Datum: the tray's left side (x), front edge (y) and top (z, negative downward).

- Top and outer walls of a sliding keyboard tray, 485 wide and 207 deep; 150 a year.
- Keyboard: 284 x 132, middle at x = 153, y = 97, keys just below the top. It must lift out upward.
- Right of x = 310 lies a mouse shelf, its top at z = -75.
- Joystick cup, 58 outside and 54 inside, hangs under the top at x = 341, y = 167.
- The tray's floor has its underside at z = -97.
- Three leads leave through a bought grommet for a 20 mm hole, at the rear, x = 401, z = -50.
- A bolt bears on the rear wall near its left end against a push of 100 N.
- Hands rest on it with 100 N.

Top, front, left side, rear and the step down to the mouse can all come from one blank, so I fold it from 1.5 mm DC01. The walls then carry the thin frame round the keyboard: hands rest on a 29 mm strip whose front edge runs down into a wall 100 mm deep.

Wrists lie on that front edge, so it is bent with an inside radius of 7. The left wall is carried forward into the curve to close its end. Folded plainly, the front sheet would stop 3.3 mm from the tray's side, and the left wall is only 1.5 thick: a slit of 1.8 mm with raw edges would stay open between the two, and another at the step, just where hands lie. So the front wall and its curve grow by 1.5 mm at both ends. That leaves 0.3 each way down the wall, but up to 2 mm at the top of the curve, where the walls carried forward end 3.5 below the tray's top under a 1.5 mm sheet. Both corners are welded shut, with filler at the curve, and ground smooth.

The keyboard's window is 290 x 136, which leaves 3 and 2 mm a side, with a notch of 46 x 11 at its rear. Round the joystick the top runs out in an ear with a radius of 31, and a 54 mm hole matches the cup's mouth.

Behind the mouse only an 18 mm strip remains, stiffened by a 9 mm lip. The rear wall goes down to the floor's underside, where it is welded. It has the 20 mm hole for the leads, and the bolt pushes on it.

The model, in CadQuery:

```python
"""Tray shell, where it stands in the machine: the brief's datum is at x = -495, y = -145, z = 900."""

import math
import cadquery as cq

SLIDE_H = 12.7
DECK_BAR_TOP = 787
TRAY_OUT, TRAY_T, TRAY_NOSE = 145, 1.5, 7
DECK_T = 3
TRAY_X, TRAY_Y, TRAY_Z = (-495, -185, -10), (-TRAY_OUT, 62), (799.5, 825, 900)  # left, step, right; lower edge, shelf, deck
KEY_WINDOW, LED_WINDOW = ((-487, -197), (-116, 20)), ((-264, -218), (20, 31))
CUP_AT = (-154, 22)
CUP_D = 62
CUP_MOUTH = 54
TRAY_LIP = 9  # behind the mouse shelf: low enough to pass the brake's punch
TRAY_LEADS = [(CUP_AT[0] + 60, TRAY_Z[1] + 25)]  # where the leads leave
TRAY_FLOOR = DECK_BAR_TOP + DECK_T + SLIDE_H

(left, step, right), (front, rear), (low, shelf, top) = TRAY_X, TRAY_Y, TRAY_Z
ear_x, ear_y = CUP_AT[0] + CUP_D / 2, CUP_AT[1] - CUP_D / 2
bend = 2 * TRAY_T  # outer radius of the ordinary bends
nose = TRAY_NOSE + TRAY_T  # outer radius of the front bend
gap = 0.3  # between neighbouring flanges at a corner


def flange(axis, limits, outer, inward, bottom, radius=TRAY_T):
    """A bend and its leg, running between limits along axis; inward (1 or -1) points from the outer face to the deck."""
    start, end = limits
    if axis == "x":
        plane = cq.Workplane("YZ", origin=(start, 0, 0))
    else:
        plane = cq.Workplane("XZ", origin=(0, end, 0))
    r = radius + TRAY_T
    a, b = outer + inward * r, top - r  # centre of the bend
    inner = outer + inward * TRAY_T
    c = math.sqrt(0.5)
    return (
        plane.moveTo(a, top)
        .threePointArc((a - inward * r * c, b + r * c), (outer, b))
        .lineTo(outer, bottom)
        .lineTo(inner, bottom)
        .lineTo(inner, b)
        .threePointArc((a - inward * radius * c, b + radius * c), (a, top - TRAY_T))
        .close()
        .extrude(end - start)
    )


def close_nose(x, low):
    """Carries a side flange forward into the round front edge."""
    y, back, under = front + TRAY_T + 0.3, front + TRAY_T + TRAY_NOSE + 1, top - 2 * TRAY_T - 0.5
    return (
        cq.Workplane("XY", origin=(x, y, low))
        .box(TRAY_T, back - y, under - low, centered=False)
        .edges("|X and >Z and <Y")
        .fillet(5)
    )


# deck, up to the bends
shell = (
    cq.Workplane("XY", origin=(0, 0, top))
    .moveTo(left + bend, front + nose)
    .lineTo(left + bend, rear - bend)
    .lineTo(right, rear - bend)
    .lineTo(right, rear - 18 + bend)
    .lineTo(ear_x, rear - 18 + bend)
    .lineTo(ear_x, CUP_AT[1])
    .tangentArcPoint((CUP_AT[0], ear_y), relative=False)
    .lineTo(step - bend, ear_y)
    .lineTo(step - bend, front + nose)
    .close()
    .extrude(-TRAY_T)
)

# left side, rear, lip and step
shell = (
    shell.union(flange("y", (front + nose + gap, rear - bend - gap), left, 1, low))
    .union(flange("x", (left + bend + gap, right), rear, -1, TRAY_FLOOR))
    .union(flange("x", (ear_x + TRAY_T, right), rear - 18, 1, top - TRAY_LIP))
    .union(flange("y", (front + nose + gap, ear_y - TRAY_T), step, -1, shelf))
)

# the front grows toward the side walls; both corners are welded and ground smooth
front_x = (left + bend + gap - TRAY_T, step - bend - gap + TRAY_T)
shell = (
    shell.union(flange("x", front_x, front, 1, low, radius=TRAY_NOSE))
    .union(close_nose(left, low))
    .union(close_nose(step - TRAY_T, shelf))
)

for (x0, x1), (y0, y1) in (KEY_WINDOW, LED_WINDOW):
    shell = shell.cut(
        cq.Workplane("XY", origin=(x0, y0, top - TRAY_T)).box(x1 - x0, y1 - y0, TRAY_T, centered=False)
    )
shell = shell.cut(
    cq.Workplane("XY", origin=(0, 0, top)).pushPoints([CUP_AT]).circle(CUP_MOUTH / 2).extrude(-TRAY_T)
)
shell = shell.cut(
    cq.Workplane("XZ", origin=(0, rear, 0)).pushPoints(TRAY_LEADS).circle(20 / 2).extrude(TRAY_T)
)

result = shell
```
